- A cardboard case rides on a belt between two clamp pads. This part stops its leading face, so that it is filled in the right place.
- It is screwed to the downstream side of one pad. Datum: the pad's clamping face (x = 0, positive toward the case) and the clamp cylinder's axis (y = 0, positive upward).
- Pad threads: two M5, at x = -45 and -20, both at y = -38. The pad's side is flat there from y = -24 to -53.
- The pad waits closed for the case, then draws back 24 mm to let it leave; the part must then be clear of the case.
- Push from the case: up to 50 N, away from the pad.
- It touches food packaging and must not mark the card.
- 15 a year.

How far it projects is the main choice: enough to catch the case, but less than the pad's 24 mm stroke. I let it stand 15 mm past the clamping face. With the pad back it is 9 mm clear of the case.

Acetal is smooth, doesn't rust and won't mark card. An 8 mm sheet, laser-cut and drilled, does the job with no moulding tool.

The case pushes the finger off the pad, so the screws hold it. From tip to the nearer screw is 35 mm: 50 x 35 = 1,750 N mm. Across that hole the section resists with 19.5 x 8² / 6 = 208 mm³, so it sees 8.4 MPa, low for acetal.

It is 70 x 25 mm, which stays on the pad's flat in height, and its corners are rounded to 4 mm. Two 5.5 mm holes take the M5 screws and keep it from turning.

The model, in CadQuery:

```python
"""Stop finger."""

import cadquery as cq

CLEAR = {3: 3.4, 4: 4.5, 5: 5.5, 6: 6.6, 8: 9, 10: 11, 12: 13.5}  # ISO 273 medium


def grid(xs, ys):
    return [(x, y) for x in xs for y in ys]


FINGER, FINGER_AT, FINGER_HOLES = (70, 25, 8), (-20, -38), grid([-45, -20], [-38])  # the left pad waits shut, and the case runs up to its finger


result = (
    cq.Workplane("XY")
    .center(*FINGER_AT)
    .box(*FINGER, centered=(True, True, False))
    .edges("|Z")
    .fillet(4)
    .cut(cq.Workplane("XY").pushPoints(FINGER_HOLES).circle(CLEAR[5] / 2).extrude(FINGER[2]))
)
```
